- Each robot's cabinet stands on four rubber mounts above a deck full of electronics. This part lifts one mount to its height.
- Below: a 6 mm deck with a 9 mm hole. An M8 × 16 screw comes up through it.
- Above: the mount, 40 mm across and 30 mm high, with an M8 stud 12 mm long pointing down.
- The cabinet's beam rests on the mount 84 mm above the deck.
- Load: 250 N down, 500 N at worst. A push on the cabinet adds 150 N sideways at the beam.
- Clear space: 30 mm around the axis.
- Indoor, dry. 240 a year.

The height follows from the neighbours: 84 − 30 = 54 mm. What remains is the diameter and how the two screws meet the post.

I turn it from 6061-T6 round bar, part it off and tap both ends. A solid post is quicker to make than a tube with ends, and the load is far below what the metal needs.

The diameter is 38 mm, just under the mount's 40 mm, so the rubber's plate is backed almost to its edge. It also gives a broad foot. A 150 N push at 84 mm makes 12.6 N·m; over the foot's 18 mm radius inside the chamfer that asks about 700 N of the M8 screw, a light load.

Both threads are 15 mm deep. The mount's stud enters 12 mm and the deck screw 10 mm, so neither bottoms before it clamps. With the drill run-out, 16.5 mm of solid metal still separates the holes. Both ends are alike, so the post can't be fitted upside down. A 1 mm chamfer breaks each rim.

The part in OpenSCAD (millimetres):

```openscad
// Buffer post.

$fn = 96;
eps = 0.01;

PITCH = 1.25;
BUFFER_POST_D = 38;
BUFFER_POST_H = 54;
BUFFER_POST_CHAMFER = 1;
BUFFER_THREAD = [8, 15];  // diameter, depth
BUFFER_DRILL_D = 6.8;


// A hole up from the origin, open at the bottom.
module hole(d, depth) {
    translate([0, 0, -eps])
        cylinder(d = d, h = depth + eps);
}

// Tapped so deep, and drilled three pitches deeper.
module blind_thread(d, depth) {
    hole(d, depth);
    hole(BUFFER_DRILL_D, depth + 3 * PITCH);
}

// A turned bar with both ends chamfered.
module turned(d, h, c) {
    r = d / 2;
    rotate_extrude()
        polygon([
            [0, 0], [r - c, 0], [r, c],
            [r, h - c], [r - c, h], [0, h]
        ]);
}

module buffer_post() {
    difference() {
        turned(BUFFER_POST_D, BUFFER_POST_H, BUFFER_POST_CHAMFER);
        blind_thread(BUFFER_THREAD[0], BUFFER_THREAD[1]);
        translate([0, 0, BUFFER_POST_H])
            mirror([0, 0, 1])
                blind_thread(BUFFER_THREAD[0], BUFFER_THREAD[1]);
    }
}

buffer_post();
```
